Cover for the low-voltage room at the top front of a switchgear cubicle, with 230 V terminals behind it. Fitters take it off to wire. Datum: x from the cubicle's middle, y back from the body front, z from the floor.

- The side walls' front edges stand at y 0, outer faces at x ±250.
- Above, a ledge has its top at z 1598, with M6 threads at x ±150, y -12. The 2 mm roof begins at y 1.
- Below, the front panels end at z 1370. Their faces lie at y -95, and the hood should be flush with them. On top of them stand three screw heads, 8.5 across and 5 high, at x -185, -100 and 200, y -20.
- A label strip needs 3.2 holes at x -179.5 and 59.5, z 1570.
- The earth lead ends in an M5 ring, which goes on a weld stud M5 x 12 inside the face at x -200, z 1540.

Indoors, IP3X, some condensation. 800 a year.

Two screws should be enough to free this cover, so I let the panel screws below hold its lower edge. The bottom flange has three 9 mm holes that drop over the 8.5 heads. The heads stand 2 mm above the flange, so the hood cannot swing forward. The fitter takes out the two M6 screws on top, lifts it by a little over 4 mm and draws it off as far as its earth lead allows, which he unscrews last.

It is a tray of 2 mm steel DC01, laser cut, bent and painted. The stud for the earth lead, which the model leaves out, is welded on and masked before painting.

The face lies at y -95, flush with the panels. Top and side flanges run back to y 0, where they meet the walls and leave a 1 mm seam to the roof. The lower edge at z 1371 leaves the same seam to the panels. The flanges close the corners to 0.2 mm, so I leave these seams unwelded. The reliefs at the four front corners, where two bends meet, are too large to stay open: along the corner's diagonal an open one lets a rod of 2.8 mm through, so the 2.5 mm probe of IP3X enters. All four are filled with weld and dressed flush before painting, and then tested with the probe. The model shows the dressed round of these welds as flats.

The model, in build123d:

```python
"""Hood."""

from build123d import *

def grid(us, vs):
    return [(u, v) for u in us for v in vs]


def either(middle, half):
    return middle - half, middle + half


CUT = Mode.SUBTRACT
WIDTH = 500
HEIGHT = 1600
SHEET = 2
BEND_R = 2
CORNER_GAP = 0.2
SETBACK = SHEET + BEND_R
SIDE = WIDTH / 2
WALL_TOP = HEIGHT - SHEET
COATED_HOLE = {3: 3.2, 4: 4.2}
FRONT_Y = -95
FASCIA_Z = (1003, 1370)
SEAM = 1
FASCIA_TOP_X, BLANK_TOP_X, TOP_SCREW_Y = (-100, 200), (-185,), -20
HOOD_SCREWS = grid((-150, 150), (-12,))
STRIP_AT, STRIP_SIZE = (-60, 1570), (250, 20)
LABEL_RIVET_IN = 5.5


def across(axis, start, end):
    """The plane from which a sketch is extruded over start to end: it shows (y, z), (x, z) or (x, y)."""
    return {"x": Plane.YZ.offset(start), "y": Plane.XZ.offset(-end), "z": Plane.XY.offset(start)}[axis]


def prism(sketch, axis, start, end, mode=Mode.ADD):
    plane = across(axis, start, end)
    extrude(plane * sketch, amount=end - start, dir=plane.z_dir, mode=mode)


def block(xs, ys, zs, mode=Mode.ADD):
    with Locations((min(xs), min(ys), min(zs))):
        Box(*(abs(b - a) for a, b in (xs, ys, zs)), align=Align.MIN, mode=mode)


def discs(d, places):
    with BuildSketch() as sketch:
        with Locations(*places):
            Circle(d / 2)
    return sketch.sketch


def holes(axis, start, end, d, places):
    prism(discs(d, places), axis, start, end, CUT)


def strip(points, t, radii):
    """The section of a bent strip: one face runs through the points, and the metal lies to its left."""
    near = [Vector(*p) for p in points]
    lefts = [Vector(0, 0, 1).cross(b - a).normalized() for a, b in zip(near, near[1:])]
    far = [p + (a + b) * (t / (1 + a.dot(b))) for p, a, b in zip(near, lefts[:1] + lefts, lefts + lefts[-1:])]
    with BuildSketch() as sketch:
        Polygon(*near, *far[::-1], align=None)
        for p, q, a, b, r in zip(near[1:], far[1:], lefts, lefts[1:], radii):
            outside, inside = (p, q) if a.cross(b).Z > 0 else (q, p)
            fillet(sketch.vertices().sort_by_distance(outside)[0], r + t)
            fillet(sketch.vertices().sort_by_distance(inside)[0], r)
    return sketch.sketch


def fold(axis, start, end, points, t=SHEET, r=BEND_R):
    prism(strip(points, t, r if isinstance(r, list) else [r] * len(points)), axis, start, end)


def front_tray(xs, zs, y, sides=0, top=0, bottom=0):
    """A cover with its face at y and four flanges that reach back to the given depths, with closed corners."""
    (x0, x1), (z0, z1) = xs, zs
    fold("z", z0 + SETBACK, z1 - SETBACK, [(x0, sides), (x0, y), (x1, y), (x1, sides)])
    fold("x", x0 + SETBACK, x1 - SETBACK, [(top, z1), (y, z1), (y, z0), (bottom, z0)])
    for x in (x0, x1 - SHEET):
        block((x, x + SHEET), (y + SETBACK + 1, sides), zs)
    for z, reach in ((z0, bottom), (z1 - SHEET, top)):
        block((x0 + SHEET + CORNER_GAP, x1 - SHEET - CORNER_GAP), (y + SETBACK + 1, reach), (z, z + SHEET))


def outline(points):
    with BuildSketch() as sketch:
        Polygon(*points, align=None)
    return sketch.sketch


def corner_welds(xs, zs, y):
    """The weld that fills the reliefs at a tray's four front corners; flats stand for its dressed round."""
    back, slant = SETBACK + 1, 0.3 * SETBACK
    section = [(0, back), (0, SETBACK), (slant, slant), (SETBACK, 0), (SETBACK, back)]  # inward from the edge, and back from the face
    with BuildPart() as welds:
        prism(outline([(xs[0] + u, y + v) for u, v in section]), "z", *either(zs[0], back))
        prism(outline([(y + v, zs[0] + u) for u, v in section[::-1]]), "x", *either(xs[0], back), Mode.INTERSECT)
        mirror(about=Plane.YZ.offset(sum(xs) / 2))
        mirror(about=Plane.XY.offset(sum(zs) / 2))
    return welds.part


def label_rivets(at, size):
    return grid(either(at[0], size[0] / 2 - LABEL_RIVET_IN), at[1:])


low = FASCIA_Z[1] + SEAM
with BuildPart() as hood:
    front_tray((-SIDE, SIDE), (low, HEIGHT), FRONT_Y, bottom=-8)
    add(corner_welds((-SIDE, SIDE), (low, HEIGHT), FRONT_Y))  # keeps the 2.5 mm probe out
    holes("z", WALL_TOP, HEIGHT, 6.6, HOOD_SCREWS)
    holes("z", low, low + SHEET, 9, grid(FASCIA_TOP_X + BLANK_TOP_X, (TOP_SCREW_Y,)))
    holes("y", FRONT_Y, FRONT_Y + SHEET, COATED_HOLE[3], label_rivets(STRIP_AT, STRIP_SIZE))

result = hood.part
```
